Two parallel links guide the forks of a pallet truck up and down. They must always stand at the same angle, or the forks would roll against the body. This part joins them at their fixed pivot.

- Links: steel, 15 mm thick, 140 mm between pivots, outer faces 67.5 mm from the truck's middle. Their eyes will be cut to suit the part.
- Pivot pin: 22 mm diameter, right through, held in two walls whose inner faces are 140 mm apart.
- Bushes: 22 x 25 mm, 20 mm long, with a flange 1.5 mm thick, one at each end, facing the walls.
- A 1,000 kg load may lie 50 mm off the middle.
- Swing: 47 degrees, for 500,000 lifts.
- Make 100 a year.

The off-centre load sets the section. It makes 490 N m of roll, which the links, 120 mm apart, take as 4.1 kN up and down. At 140 mm of arm that twists the part with 0.57 kN m.

A round tube suits torsion and lets the pin through. With 40 mm outside and a 24 mm bore, the stress is 54 MPa where the ends are reamed, and the links differ by about 0.5 mm at their far ends. S355 welds well to the links.

The length is 135 mm, flush with the links' outer faces. That leaves 2.5 mm to each wall, of which the bush flange takes 1.5 mm. The tube is faced, and each end is reamed to 25 mm for 21 mm, just deeper than the bush, with a 1.5 mm lead-in. Even with 7.5 mm of wall there, the weld outside it shrinks the bore by more than the bush's fit allows, so the ends are reamed only after the links are welded on. Between the bushes the 24 mm bore clears the pin.

The model, in FreeCAD:

```python
"""Link tube. z runs along it from one end; the truck's middle lies at z = 67.5."""

import FreeCAD as App
import Part
from FreeCAD import Vector

CHEEK_T = 10
INNER_CHEEK_X = 40
LINK_T = 15
GAP = 2.5
TUBE_BORE = 24
LINK_TUBE_D = 40
BUSH_D = 25
BUSH_LEAD_IN = 1.5
BUSH_SEAT_L = 21
LINK_X = INNER_CHEEK_X + CHEEK_T + GAP
LINK_OUT = LINK_X + LINK_T
Z = Vector(0, 0, 1)


def ring(bore, outside, length):
    return Part.makeCylinder(outside / 2, length).cut(Part.makeCylinder(bore / 2, length))


d = LINK_TUBE_D
length = 2 * LINK_OUT

tube = ring(TUBE_BORE, d, length)
for point, way in ((Vector(0, 0, length), Z * -1), (Vector(0, 0, 0), Z)):
    seat = Part.makeCylinder(BUSH_D / 2, BUSH_SEAT_L, point, way)
    lead_in = Part.makeCone(BUSH_D / 2 + BUSH_LEAD_IN, BUSH_D / 2, BUSH_LEAD_IN, point, way)
    tube = tube.cut(seat).cut(lead_in)

result = tube
Part.show(result)
```
